Behind a sloping opening at the back of the robot's shoulder sits an air valve whose hoses must be reached for service. Close that opening.

On the slope, measure sideways from the middle and downward from a line near the top. The window is 82 mm wide and runs from −4 to 116 mm. Round it the casting has a rebate, 3.7 mm wide and 1 mm deep, for a foam gasket 1.5 mm thick. Six M3 threads lie at ±47.5 mm sideways, at −2, 48 and 98 mm. The flat land is 108 mm wide and runs from about −14 to 136 mm, with rounded lower corners of about 24 mm radius. A rating plate will lie over the lower end, under the two lowest screws.

The closed opening must resist water jets, and it will be opened now and then by people with ordinary hex keys. One per arm, at 1,000 arms a year.

The land is flat and the rebate already sets the gasket's squeeze, so a flat plate is enough. It is laser-cut from S235 and powder coated, with no bend and no machining.

It measures 106 × 139 mm, which covers the gasket all round and stays inside the land. The lower corners have a radius of 24 mm, to follow the casting. Six 3.4 mm holes match the threads; they lie outside the gasket, so the screws need no seals.

The lower end decides the thickness. The last screws sit at 98 mm, but the plate runs on to 126 mm and has to press the foam there without help. At 3 mm it is 3.4 times as stiff as at 2 mm, since stiffness goes with the cube. The plate rests on the casting beside the foam, so tightening the screws can't crush the gasket.

The model, in build123d:

```python
"""Shoulder hatch."""

from collections import namedtuple
from math import acos, atan2, cos, hypot, pi, radians, sin, tan
from build123d import *

Z = Vector(0, 0, 1)
TENSION = 2
HATCH_PLATE = 3
HATCH = [(-47, -7, 6), (47, -7, 6), (29, 102, 24), (-29, 102, 24)]
HATCH_SCREWS = [(s * 47.5, v) for v in (-2, 48, 98) for s in (-1, 1)]


def arcs(circles, inset=0):
    """An outline runs anticlockwise round circles (u, v, r) like a belt, hollow where r is negative. Gives start, middle, end and radius of each arc."""
    circles = [(u, v, r - inset) for u, v, r in circles]
    normals = [atan2(b[1] - a[1], b[0] - a[0]) - acos((a[2] - b[2]) / hypot(b[0] - a[0], b[1] - a[1])) for a, b in zip(circles, circles[1:] + circles[:1])]
    found = []
    for k, (u, v, r) in enumerate(circles):
        start = normals[k - 1]
        sweep = (normals[k] - start) % (2 * pi) - (2 * pi if r < 0 else 0)
        found.append((*[(u + r * cos(start + sweep * t), v + r * sin(start + sweep * t)) for t in (0, 0.5, 1)], r))
    return found


def outline(circles, inset=0):
    bends = arcs(circles, inset)
    with BuildSketch() as sketch:
        with BuildLine():
            for k, (start, middle, end, _) in enumerate(bends):
                Line(bends[k - 1][2], start)
                ThreePointArc(start, middle, end)
        make_face()
    face = sketch.face()
    return face if face.normal_at().Z > 0 else -face


def section(points):
    """Half the section (r, z) of a turned piece, anticlockwise; two points with the same third number are the ends of a rounding of that radius."""
    with BuildSketch(Plane.XZ) as sketch:
        with BuildLine():
            for a, b in zip(points, points[1:] + points[:1]):
                if rounding(a, b):
                    RadiusArc(a[:2], b[:2], -rounding(a, b))
                elif a[:2] != b[:2]:
                    Line(a[:2], b[:2])
        make_face()
    return sketch.sketch


def rounding(a, b):
    return a[2] if a[2:] and a[2:] == b[2:] else 0


Seat = namedtuple("Seat", "name plane d depth fit lead spots", defaults=(False, 0, [(0, 0)]))
Holes = namedtuple("Holes", "name plane spots d depth kind fine", defaults=("drill", 0))  # drill, tap, ream, flat; a fine thread's pitch
Pocket = namedtuple("Pocket", "name plane circles depth")
Slot = namedtuple("Slot", Pocket._fields)
PITCH = {3: 0.5, 4: 0.7, 5: 0.8, 6: 1, 8: 1.25}


def drilled(holes):
    """The drill's diameter, and how deep it runs at that diameter."""
    if holes.kind == "tap":
        pitch = holes.fine or PITCH[holes.d]
        return round(holes.d - pitch + 0.01, 1), holes.depth + 2 * pitch
    return (round(holes.d - (0.2 if holes.d < 13 else 0.5), 1), holes.depth + 1) if holes.kind == "ream" else (holes.d, holes.depth)


def cutter(feature):
    """What one feature takes away, about its own origin."""
    with BuildPart() as tool:
        if isinstance(feature, Seat):
            r, lead = feature.d / 2, feature.lead
            mouth = [(r, -lead), (r + lead, 0)] if lead else [(r, 0)]
            revolve(section([(0, -feature.depth), (r, -feature.depth), *mouth, (0, 0)]), Axis.Z)
        elif isinstance(feature, Holes):
            r, (core, deep) = feature.d / 2, drilled(feature)
            point = 0 if feature.kind == "flat" else core / 2 * tan(radians(20))
            step = [(core / 2, -feature.depth), (r, -feature.depth)] if core < feature.d else []
            revolve(section([(0, -deep - point), (core / 2, -deep), *step, (r, 0), (0, 0)]), Axis.Z)
        elif isinstance(feature, (Pocket, Slot)):
            extrude(outline(feature.circles), -feature.depth)
        else:
            with BuildSketch():
                SlotArc(Edge.make_circle(feature.radius, start_angle=feature.start, end_angle=feature.end), feature.width)
            extrude(amount=feature.depth, dir=-Z)
    return tool.part


def machined(features):
    return [(feature.plane.location * Pos(*spot)) * tool for feature in features for tool in [cutter(feature)] for spot in getattr(feature, "spots", [(0, 0)])]


CLEAR = {3: 3.4, 4: 4.5, 5: 5.5, 6: 6.6, 8: 9}
circles = HATCH
thickness = HATCH_PLATE
holes = [(HATCH_SCREWS, CLEAR[3])]
slots = ()
cuts = ()

with BuildPart() as flat:
    with BuildSketch():
        add(outline(circles))
        for spots, d in holes:
            with Locations(*spots):
                Circle(d / 2, mode=Mode.SUBTRACT)
        for spots, d in slots:
            with Locations(*spots):
                SlotCenterToCenter(2 * TENSION, d, mode=Mode.SUBTRACT)
    extrude(amount=thickness)
    if cuts:
        add(machined(cuts), mode=Mode.SUBTRACT)

result = flat.part
```
